Please design the block that fills the height between a ball launcher's base and each of its two rear rubber feet. With it in place the machine stands on rubber and the transport wheels hang clear of the floor.

Heights are from the floor. The rubber foot is 20 mm in diameter and 25 mm high, with a steel sleeve for an M5 screw. The base's underside is at 49.5 mm and flat; an M5 nut is pressed into the base from above, on the same vertical axis. A rail's side face stands 20 mm from that axis. The head of a post's screw, 9.5 mm in diameter, hangs under the base with its middle 19.2 mm from the axis.

Count on 170 N for each foot: a quarter of the full machine, plus the recoil of a shot. The floor may be wet clay or hard court. Yearly need: 600.

The height is what matters: 49.5 less 25 leaves 24.5 mm. The machine itself loads the block lightly. 170 N on the rubber's 290 mm² is only 0.6 MPa, so a plastic will do, and acetal takes up hardly any water and can't corrode under the machine.

A round part suits the round rubber foot and comes straight off bar in the lathe: face, drill 5.5 mm for the M5 screw, and part off. I make it 26 mm in diameter. That covers the whole rubber face even after the 1 mm bevel at the lower edge, which leaves a flat of 24 mm, and it stays 7 mm off the rail and 1.5 mm off the post screw's head, so it can't grow much.

One long screw from below passes through rubber and block into the base's nut, so the block needs no thread of its own.

That screw presses far harder than the machine does, because the rubber foot's steel sleeve bears on the acetal. At 1 N m it pulls with about 1 kN. On a sleeve 8 mm across, some 27 mm², that makes 38 MPa, and acetal yields at about 65. The usual 5 N m would sink the sleeve into the block. So tighten to 1 N m, and put medium thread locker on the screw, since acetal creeps and the clamp will slacken.

CAD program (CadQuery, mm):

```python
"""Rear foot. Stands on a rubber buffer, and keeps the transport wheel beside it off the floor.
z = 0 is its lower face, 25 above the floor."""

import cadquery as cq

shell_floor = 52
clear = {2.5: 2.9, 3: 3.4, 4: 4.5, 5: 5.5, 6: 6.6, 8: 8.5}
base_t = 2.5
base_z = shell_floor - base_t
buffer_h = 25
rear_foot = (26, base_z - buffer_h)

diameter, height = rear_foot

result = (
    cq.Workplane("XY")
    .circle(diameter / 2)
    .circle(clear[5] / 2)
    .extrude(height)
    .faces("<Z")
    .edges("%CIRCLE")
    .edges(cq.selectors.RadiusNthSelector(-1))
    .chamfer(1)
)
```
